To push a stuck patty out of a hand press, the cook hooks one finger on each side of a central tube and presses a cap with the thumb, as on a syringe. This part is what the fingers pull on.

Datum: the tube's axis and its top end.

- The tube's end is 12.5 mm outside and finishes flush with this part's top. A 14 mm shoulder on the tube supports it from below.
- A 12.5 mm coil spring stands on the tube's end, so the top must be flat there.
- Two opposite fingers pull up with 100 N each, centred 18.5 mm from the axis. No lasting bend.
- Span at most 102 mm, the width of the press below.
- Comfortable for bare, wet fingers; dishwasher safe.
- 50,000 a year.

Bending between finger and tube sets the thickness. I choose one flat plate of 304 stainless, 2 mm thick, with a 19 mm hub and a round lobe of 6.5 mm radius under each finger, 50 mm over the ends. The flanks taper at 15° a side toward the hub and run into it through 5 mm radii, so there is no notch.

The worst section lies 8.5 mm from the axis, where the plate is 10.6 mm wide. There 100 N × 10 mm over 10.6 × 2²/6 gives 141 MPa, against about 205 MPa at yield. A 1.5 mm plate would reach 250 MPa and stay bent.

The 12.6 mm hole slips over the tube and leaves 3.2 mm of hub around it, enough to pierce cleanly and to weld. Hole and outline are cut in a compound die, then the blanks are tumbled to take the burr off the finger edges.

The model, in CadQuery:

```python
"""Wings. Z = 0 is the underside; the tube's top end, the brief's datum, lies at Z = WING_T."""

from math import cos, radians, sin, tan
import cadquery as cq

SEAT_PLAY = 0.1  # of a turned end in its punched hole
GUIDE_D = 12.5
GUIDE_SEAT = GUIDE_D + SEAT_PLAY  # the hole for the tube, which ends flush with the top
WING_SPAN = 50
WING_T = 2
WING_HUB_D = 19
WING_LOBE_R = 6.5
WING_TAPER = 15  # degrees a side, from lobe to waist
WING_WAIST_R = 5

taper = radians(WING_TAPER)
x, y = WING_SPAN / 2 - WING_LOBE_R * (1 + sin(taper)), WING_LOBE_R * cos(taper)  # where flank meets lobe
root = y - x * tan(taper)
hub = cq.Workplane("XY").circle(WING_HUB_D / 2).extrude(WING_T)
wings = (
    cq.Workplane("XY")
    .moveTo(x, y)
    .lineTo(0, root)
    .lineTo(-x, y)
    .threePointArc((-WING_SPAN / 2, 0), (-x, -y))
    .lineTo(0, -root)
    .lineTo(x, -y)
    .threePointArc((WING_SPAN / 2, 0), (x, y))
    .close()
    .extrude(WING_T)
    .union(hub)
    .edges("|Z")
    .edges(cq.selectors.BoxSelector((-WING_HUB_D / 2, -WING_HUB_D / 2, 0), (WING_HUB_D / 2, WING_HUB_D / 2, WING_T)))
    .fillet(WING_WAIST_R)
    .faces(">Z")
    .workplane(origin=(0, 0, 0))
    .hole(GUIDE_SEAT)
)

result = wings
```
